This part is the cutting ring of a diamond dicing blade for glass, quartz, sapphire and ceramics. It stays on a spring steel disc for life.

Measured from the disc's axis and mid-plane, the disc is 1.2 mm thick and 135.6 mm across. Its edge has 130 round gullets, 1.5 mm in radius, centred at 69 mm radius. A central groove narrows from 0.6 mm at the edge to 0.2 mm at 134.5 mm diameter. The disc's faces are ground with the ring already on, and the wheel runs 0.2 mm past the edge.

The ring must cut slots 1.5 mm wide, within 0.1 mm, at 150 mm diameter, within 0.3 mm, and give 6 mm of radial wear without chipping glass edges. Expect 3,800 rpm, 80 N inwards, 25 N of drag and 10 N sideways, under flooding water at up to 60 °C. Yearly need: 4,000.

Six millimetres of wear rules out a single plated layer of diamond, so the grit has to run right through the ring. I hold it in sintered bronze, which keeps a square edge longer than resin and still wears back to bare fresh grains.

The mix is hot pressed as powder round the disc. That way it fills the gullets, which carry the drag, and the groove, which holds it sideways. No finished ring could be slid into that groove.

Full thickness, 1.5 mm, runs from 136 to 150 mm diameter, giving 7 mm to wear. Inside 136 mm the bronze stays within 1.2 mm, flush with the steel, so the grinding wheel can pass 0.2 mm beyond the disc's edge. The step leaves the ring 0.15 mm proud of each steel face, which keeps the disc off the slot walls.

The ring is unbroken, because gaps would strike the glass. Its sides and edge are ground true after pressing, then dressed.

CAD program (CadQuery, mm):

```python
"""Rim. Unbroken abrasive ring, sintered on the core. The grit does the cutting, so its edge is square."""

import cadquery as cq

BLADE_D = 150
BORE_D = 32  # ISO 286 H7, for a saw spindle of 32 g6
RIM_W = 7
RIM_T = 1.5  # the width of the cut
CORE_T = 1.2  # clears each wall of the cut by 0.15
TEETH = 130
ROOT_D = 135
GULLET_R = 1.5
TOOTH_H = 0.3
GROOVE_D, GROOVE_W, GROOVE_FLOOR = 134.5, 0.6, 0.2  # round the middle of the core's edge
CORE_D = ROOT_D + 2 * TOOTH_H
RIM_ID = BLADE_D - 2 * RIM_W
GROOVE = [(CORE_D / 2, -GROOVE_W / 2), (GROOVE_D / 2, -GROOVE_FLOOR / 2),
          (GROOVE_D / 2, GROOVE_FLOOR / 2), (CORE_D / 2, GROOVE_W / 2)]


def make_core(thickness=CORE_T, bore=BORE_D):
    """Ground steel disc, clamped by the saw's flanges; its teeth drive the rim, its groove holds it sideways."""
    groove = cq.Workplane("XZ").polyline(GROOVE).close().revolve(360, (0, 0, 0), (0, 1, 0))
    return (
        cq.Workplane("XY")
        .cylinder(thickness, CORE_D / 2)
        .cut(groove)
        .faces(">Z").workplane(origin=(0, 0, 0))
        .polarArray(ROOT_D / 2 + GULLET_R, 0, 360, TEETH)
        .hole(2 * GULLET_R)
        .faces(">Z").workplane(origin=(0, 0, 0))
        .hole(bore)
    )


core = make_core()
# The bond fills gullets and groove, and is ground flush with the core to just past the teeth.
bond = cq.Workplane("XY").cylinder(CORE_T, RIM_ID / 2)
rim = (
    cq.Workplane("XY")
    .cylinder(RIM_T, BLADE_D / 2)
    .faces(">Z").workplane(origin=(0, 0, 0))
    .hole(RIM_ID)
    .union(bond)
    .faces(">Z").workplane(origin=(0, 0, 0))
    .hole(BORE_D)
    .cut(core)
)

result = rim
```
